On the front of an oven door, a 230 mm square guard pane, 4 mm thick, has to be kept in place and its edge hidden. All sizes are from the window's centre. The pane wears soft edging that reaches 5 mm in from its edge and sits inside a 6 mm thick spacer with a 233 mm square opening; free, the edging is 0.3 mm higher than the spacer and must be pressed flush. Behind it the door skin has a 216 mm window with 16 mm corners. Eight ST4.2 screws go into the skin at (±123, ±75) and (±75, ±123) mm. The lock's plate begins 155 mm to one side. The pane gets to about 60 °C, and users see and touch this part. 300 a year.

This is a flat frame that clamps and covers, so it needs no folds. I cut it by laser from 1.5 mm aluminium 5052 and anodise it black, which stands wiping and hides the edging behind it.

The opening is 212 mm square with 14 mm corners. That is 2 mm inside the door's own window on every side, so the painted cut edge is hidden from straight ahead. It laps the pane by 9 mm, which covers the 5 mm of edging with 4 mm to spare.

The outside is 260 mm square with 8 mm corners. The screws lie 123 mm out, on the spacer rather than over the pane, and leave 4.75 mm of metal outside their 4.5 mm holes, or 4.3 mm at the rounded corners. At the screws the frame comes down on the spacer, and the edging gives up its 0.3 mm and grips the glass softly. With the brief's eight screws alone it wouldn't do so midway along each side and at the corners, for they are 150 mm apart along a side and 96 mm apart round a corner. Silicone edging of about 2 MPa, its 1.15 mm walls squeezed by 0.15 mm over a width of 5 mm, pushes back with 1.3 N/mm. That could bow a strip 24 mm wide and 1.5 mm thick by 3.6 mm over 150 mm, so the frame would stay up to 0.3 mm off the spacer. I therefore give it twelve more screw holes, at (±123, ±25), (±25, ±123) and (±123, ±123) mm: over 50 mm the same push bows the frame by only about 0.05 mm. The twelve more ST4.2 screws need holes at the same places behind the frame, and I ask for them: 4.5 mm holes from the spacer's designer, and 3.2 mm pilot holes from the door skin's.

CAD program (CadQuery, mm):

```python
"""Window bezel."""

import cadquery as cq

M4_CLEAR = 4.5
DOOR_T = 1.5
WINDOW, WINDOW_R, BEZEL, BEZEL_R, BEZEL_LAP, BEZEL_SCREW = 216, 16, 260, 8, 2, 123
BEZEL_SCREWS = [p for a in (-BEZEL_SCREW, BEZEL_SCREW) for b in (-75, -25, 25, 75) for p in ((a, b), (b, a))]  # 50 apart, to press the edging flush
BEZEL_SCREWS += [(a, b) for a in (-BEZEL_SCREW, BEZEL_SCREW) for b in (-BEZEL_SCREW, BEZEL_SCREW)]  # corners


def square_ring(outer, outer_r, inner, inner_r, thickness):
    ring = cq.Workplane("XY").rect(outer, outer).extrude(thickness).edges("|Z").fillet(outer_r)
    opening = cq.Workplane("XY").rect(inner, inner).extrude(thickness).edges("|Z").fillet(inner_r)
    return ring.cut(opening)


hole = WINDOW - 2 * BEZEL_LAP
hole_r = WINDOW_R - BEZEL_LAP
t = DOOR_T

frame = (
    square_ring(BEZEL, BEZEL_R, hole, hole_r, t)
    .copyWorkplane(cq.Workplane("XY", origin=(0, 0, t)))
    .pushPoints(BEZEL_SCREWS)
    .hole(M4_CLEAR)
)

result = frame
```
